Design the upright on which a robot arm's lift runs. It is welded to a sole plate; heights count from the sole's upper face, and the cabinet roof is 1033 mm up.

The rear face takes two vertical rail strips, 30 mm wide, centred 75 mm either side of the middle, from 90 to 990 mm. On its centre line are two stop brackets, 80 mm wide, at 230 to 250 and 810 to 830 mm, and two M18 x 1 limit switches at 274 and 786 mm. The right side takes two 80 mm square drive pads, at heights of 290 and 962 mm, centred 48 mm in front of the rear face. The switches' leads must leave toward the front through an 18 mm grommet.

A stop of the arm tilts the upright with 1080 N m and twists it with 1070 N m. Neither may turn its top by more than 0.5 mrad. 300 a year.

Stiffness decides, not strength, and the twist rules out an open profile. I take a square steel tube, sawn to 1005 mm.

The rail strips reach 90 mm from the middle. With corners of 10 mm radius, a 200 mm tube is flat exactly that far. With a 5 mm wall, its top tilts by 1080 N m × 1.005 m/(210 GPa × 24.1 × 10⁶ mm⁴) = 0.21 mrad and twists by 0.36 mrad. The bending stress is only about 4 MPa.

Everything else is welded on or drilled. S235 suits both, and the flat sides need no brackets for strips and pads. The two switch holes are tapped M18 x 1 in the rear wall, so each switch is set by turning and locked with its nut. The grommet's hole is in the front wall at 530 mm, midway between the switches; their leads run inside the tube, away from the moving carriage.

CAD program (build123d, mm):

```python
"""Pedestal."""

from build123d import *

DECK_Z = 255
STROKE = 500
PEDESTAL, PEDESTAL_WALL, PEDESTAL_Y, PEDESTAL_TOP = 200, 5, -287, 1275
SOLE = (360, 400, 15)
LUG = (80, 42, 20)
LUG_Z = 540
SWITCH_THREAD = 18
SWITCH_LEAD = 4
SWITCH_GLAND, SWITCH_GLAND_Z = 18, 800
X, Y, Z = Vector(1, 0, 0), Vector(0, 1, 0), Vector(0, 0, 1)


def frame(origin, z=Z, x=X):
    return Location(Plane(origin, x_dir=x, z_dir=z))


def within(place, places):
    return [place * p for p in places]


def half_section(*corners):
    """The sketch to revolve about z, through (radius, height) corners; a third number chamfers that corner."""
    points = []
    for before, corner, after in zip(corners[-1:] + corners[:-1], corners, corners[1:] + corners[:1]):
        here = Vector(*corner[:2])
        points += [here + (Vector(*other[:2]) - here).normalized() * corner[2] for other in (before, after)] if corner[2:] else [here]
    return Plane.XZ * Face(Wire.make_polygon(points))


def drill(places, d, depth, sink=0, bore=None):
    """Holes into the part in hand; sink: countersunk to that diameter; bore: counterbored (diameter, depth)."""
    mouth = [(d / 2, 0.5)]
    if sink:
        mouth = [(d / 2, (d - sink) / 2), (sink / 2 + 0.5, 0.5)]
    if bore:
        mouth = [(d / 2, -bore[1]), (bore[0] / 2, -bore[1]), (bore[0] / 2, 0.5)]
    tool = Solid.revolve(half_section((0, -depth), (d / 2, -depth), *mouth, (0, 0.5)), 360, Axis.Z)
    add([place * tool for place in places], mode=Mode.SUBTRACT)


def box_section(width, height, wall):
    with BuildSketch() as section:
        RectangleRounded(width, height, 2 * wall)
        RectangleRounded(width - 2 * wall, height - 2 * wall, wall, mode=Mode.SUBTRACT)
    return section.sketch


SOLE_TOP, PEDESTAL_REAR = DECK_Z + SOLE[2], PEDESTAL_Y + PEDESTAL / 2
PEDESTAL_PLACE = Pos(0, PEDESTAL_Y, SOLE_TOP)
SWITCH_SEATS = [frame((0, PEDESTAL_REAR, z), Y) for z in (LUG_Z + SWITCH_LEAD, LUG_Z + LUG[2] + STROKE - SWITCH_LEAD)]
SWITCH_GLAND_SEAT = frame((0, PEDESTAL_Y - PEDESTAL / 2, SWITCH_GLAND_Z), -Y)

home = PEDESTAL_PLACE.inverse()
with BuildPart() as part:
    extrude(box_section(PEDESTAL, PEDESTAL, PEDESTAL_WALL), PEDESTAL_TOP - SOLE_TOP)
    drill(within(home, SWITCH_SEATS), SWITCH_THREAD, PEDESTAL_WALL + 1)  # M18 x 1
    drill([home * SWITCH_GLAND_SEAT], SWITCH_GLAND, PEDESTAL_WALL + 1)

result = part.part
```
